- Number needed: 400 a year, two per robot arm, in its two largest joints.
- Job: hold an encoder reader, a tube bearing and the drive board behind the brake, all true to the motor axis. Distances run rearward from the bearing bracket's shoulder.
- Bracket: 100 mm centring rim, 1.5 mm long; four M3 threads on 107 mm, first at 70°. Its own M3 screw heads stand at 20° and every 90° on that circle.
- Brake: 83.5 mm diameter, ends at 19.5 mm.
- Reader: 90 mm disc, 1.5 mm thick, front at 25.5 mm; three M2.5 screws on 81 mm, first at 45°.
- Bearing 25 x 37 x 7 mm, front at 29.5 mm.
- Drive board: 114 mm disc at 41.5 mm, fixed on 107 mm at 0°, 90°, 180° and 270°. Its power stage must shed heat and be earthed.
- Leads pass rearward at 45°, 135°, 225° and 315°.
- Surrounding bore: 116 mm.

Three seats must share one axis: the bracket's rim, the reader and the tube bearing. A cup turned from 6061 bar gets all three in one chucking, at 100.04, 90.04 and 37.02 mm. Aluminium also carries heat and earth from the board.

- The outside is 114 mm, which passes the 116 mm bore.
- The floor is 8 mm thick round the bearing. It stands 4 mm from the board, so a 4.5 mm thermal pad is squeezed between them.
- Four curved slots, 20 mm wide, run right through where the leads and the bracket's screw heads lie. This lets the leads reach the board without going round the outside.
- Each slot continues at a shallower level to 70°, where the housing's own M3 x 35 screws have their seats 12 mm below the board.
- What the slots leave of the rim forms four posts, tapped M3 for the board.

The part in OpenSCAD (millimetres):

```openscad
/* Encoder housing 32. A cup over the brake, centred on the carrier, which is the bearing bracket. It holds the reader and the centre tube's bearing; what the slots leave of its rim are the board's posts.

z = 0 is the face of the reducer's flange, and rearward is -z: the bracket's shoulder lies at z = -68.5. Angles run anticlockwise as seen from the front. */

$fn = 180;
eps = 0.01;

POSTS = 4;
READER_SCREWS = 3;
CARRIER_ANGLE = 20;
ENCODER_ANGLE = 70;
READER_ANGLE = 45;
MOTOR_LEAD_ANGLE = 45;
SLIP = 0.04;
RACE_PLAY = 0.02;
RUN_GAP = 0.5;
BEARING_LIP = 1;
CARRIER_SPIGOT = 2;
CARRIER_REBATE = 1.5;
CLIP_ROOM = 2.5;
RING_T = 1.5;  // encoder
RING_HUB = 3.5;
READER_T = 1.5;
BOARD_GAP = 4;

depth = 10;
stator = 100;
stack = 25;
heads = 6;
housing = 114;
rear_pcd = 107;
race = 37;
race_width = 7;
brake_length = 18;
window = 20;
encoder_screw = [3, 35];
board_screw = 3;
READER_SCREW = 2.5;
CLEARANCE = 3.4;  // M3

// The levels of the stack, from the reducer backward
recess = -depth - RUN_GAP;
front = recess - BEARING_LIP;
collar = front - race_width;
wall = collar - CLIP_ROOM;
stack_top = wall - 1 - heads;
stack_end = stack_top - stack;
coil_end = stack_end - heads;
carrier = coil_end - 1.5;
housing_end = carrier - CARRIER_SPIGOT;
rear_bearing = carrier - race_width;
back = rear_bearing - 2.5;
rebate = back + CARRIER_REBATE;
brake_end = back - brake_length;
tail_end = brake_end - RUN_GAP - RING_HUB - RING_T;
reader = tail_end - RUN_GAP;
code_face = reader - READER_T - RUN_GAP;
tube_bearing = code_face - RING_T - RUN_GAP - race_width;
plate = tube_bearing - BEARING_LIP;
board = plate - BOARD_GAP;
encoder_seat = housing_end - RUN_GAP - encoder_screw[1];
reader_d = rear_pcd - window + 3;
reader_pcd = reader_d - 9;

REAR_THREAD = 8;

lip = race - 3;
race_bore = race + RACE_PLAY;
pocket = reader_pcd - 7;
seat = reader - READER_T;
floor_z = tube_bearing + race_width;

encoder_housing_profile = [
    [lip, tube_bearing], [race_bore, tube_bearing], [race_bore, floor_z, 0.3],
    [pocket, floor_z], [pocket, seat],
    [reader_d + SLIP, seat], [reader_d + SLIP, reader, 0.3],
    [stator + SLIP, reader], [stator + SLIP, rebate],
    [housing, rebate, 0.3], [housing, board, 0.3],
    [stator, board], [stator, plate], [lip, plate]
];

// Slots round the encoder housing, as last angle and floor: through for the leads and the carrier's screws, and down to its own screws.
windows = [[MOTOR_LEAD_ANGLE, rebate + RUN_GAP], [ENCODER_ANGLE, encoder_seat]];

function toward(a, b, distance) = a + distance * (b - a) / norm(b - a);

// The outline of a turned piece, from [diameter, z] corners; a third number is a chamfer.
function half_section(points) =
    let (n = len(points), flat = [for (p = points) [p[0] / 2, p[1]]])
    [for (k = [0 : n - 1])
        each len(points[k]) > 2
            ? [for (j = [k + n - 1, k + 1]) toward(flat[k], flat[j % n], points[k][2])]
            : [flat[k]]];

// Places on a bolt circle.
module around(pcd, count, z = 0, start = 0) {
    for (k = [0 : count - 1])
        rotate([0, 0, start + k * 360 / count])
            translate([pcd / 2, 0, z])
                children();
}

module slot_arc(r, first, last, width) {
    polygon(concat(
        [for (a = [first : 1 : last]) (r + width / 2) * [cos(a), sin(a)]],
        [for (a = [last : -1 : first]) (r - width / 2) * [cos(a), sin(a)]]
    ));
    for (a = [first, last])
        rotate(a)
            translate([r, 0])
                circle(d = width);
}

difference() {
    rotate_extrude()
        polygon(half_section(encoder_housing_profile));

    for (w = windows, k = [0 : POSTS - 1])
        rotate([0, 0, k * 360 / POSTS])
            translate([0, 0, board - eps])
                linear_extrude(height = w[1] - board + eps)
                    slot_arc(rear_pcd / 2, CARRIER_ANGLE, w[0], window);

    // Encoder housing's own screws
    around(rear_pcd, POSTS, board - eps, ENCODER_ANGLE)
        cylinder(d = CLEARANCE, h = rebate - board + 2 * eps, $fn = 96);

    // Board's screws, in the posts
    around(rear_pcd, POSTS, board - eps)
        cylinder(d = board_screw, h = REAR_THREAD + eps, $fn = 96);

    // Reader's screws
    around(reader_pcd, READER_SCREWS, plate - eps, READER_ANGLE)
        cylinder(d = READER_SCREW, h = seat - plate + 2 * eps, $fn = 96);
}
```
